A feed shaft has a free-turning bushing on either side, one driven forwards and one backwards. I need the sliding piece that couples one, the other or neither to the shaft. Up to 80 N m passes through it; 20 a year.

Datum: the middle of its travel. It shifts 6 mm each way.
- **Shaft:** 24.95 mm, with a 6 mm key standing to radius 15.
- **Bushings:** faces at ±22.1, each with six 6.5 mm holes, 6 deep, on radius 18.
- **Shifter:** a disc 6.7 mm thick, its centre plane 8.5 mm to one side, whose edge comes within 25 mm of the shaft's axis. It stands still while this piece travels past it.
- **Detent:** two sprung 8 mm balls, 6 mm to the other side, must hold all three positions.

The housing leaves a 62 mm round space. Greased.

Two 6 mm dowels do the coupling, pressed right through the slide on radius 18. At 80 N m each carries 80 / (2 × 0.018) = 2.2 kN. With 40 mm dowels the ends stand 2.1 mm clear in neutral and enter a bushing by 3.9 mm when shifted.

The body is 58 mm across, 2 mm clear of the housing all round, and 32.2 long, so it just reaches a bushing's face at full shift. The 25 mm bore has a keyway to radius 15.4.

One groove, 7 wide and 46 mm at its floor, takes the disc with 0.3 mm of play in width and 2 mm below its edge. Three shallow grooves, 6 mm apart, catch the balls.

All of these are turned, so the slide needs no fixed angle to disc or balls. 42CrMo4 stands the rubbing and the pressure of the key.

The model, in CadQuery:

```python
"""Direction slide."""

import cadquery as cq

TIGHT = 0.03

FEED_MID = 146
SHIFT = 6
DOG_R = 18
DETENT_Z = 140
SLIDE_R = 29

mid = DETENT_Z - FEED_MID

body = (
    cq.Workplane("XY", origin=(0, 0, -16.1))
    .circle(SLIDE_R)
    .circle(25 / 2)
    .extrude(32.2)
)

# Forward, neutral and back, each with a notch for the detent balls
for z in (mid - SHIFT, mid, mid + SHIFT):
    notch = (
        cq.Workplane("XY", origin=(0, 0, z - 2))
        .circle(SLIDE_R + 1)
        .circle(SLIDE_R - 1.5)
        .extrude(4)
    )
    body = body.cut(notch)

groove = (
    cq.Workplane("XY", origin=(0, 0, 5))
    .circle(SLIDE_R + 1)
    .circle(46 / 2)
    .extrude(7)
)
keyway = cq.Workplane("XY").center(15.4 / 2, 0).rect(15.4, 6).extrude(16.1, both=True)

result = (
    body.cut(groove)
    .cut(keyway)
    .faces(">Z")
    .workplane(origin=(0, 0, 0))
    .pushPoints([(0, DOG_R), (0, -DOG_R)])
    .hole(6 - TIGHT)
)
```
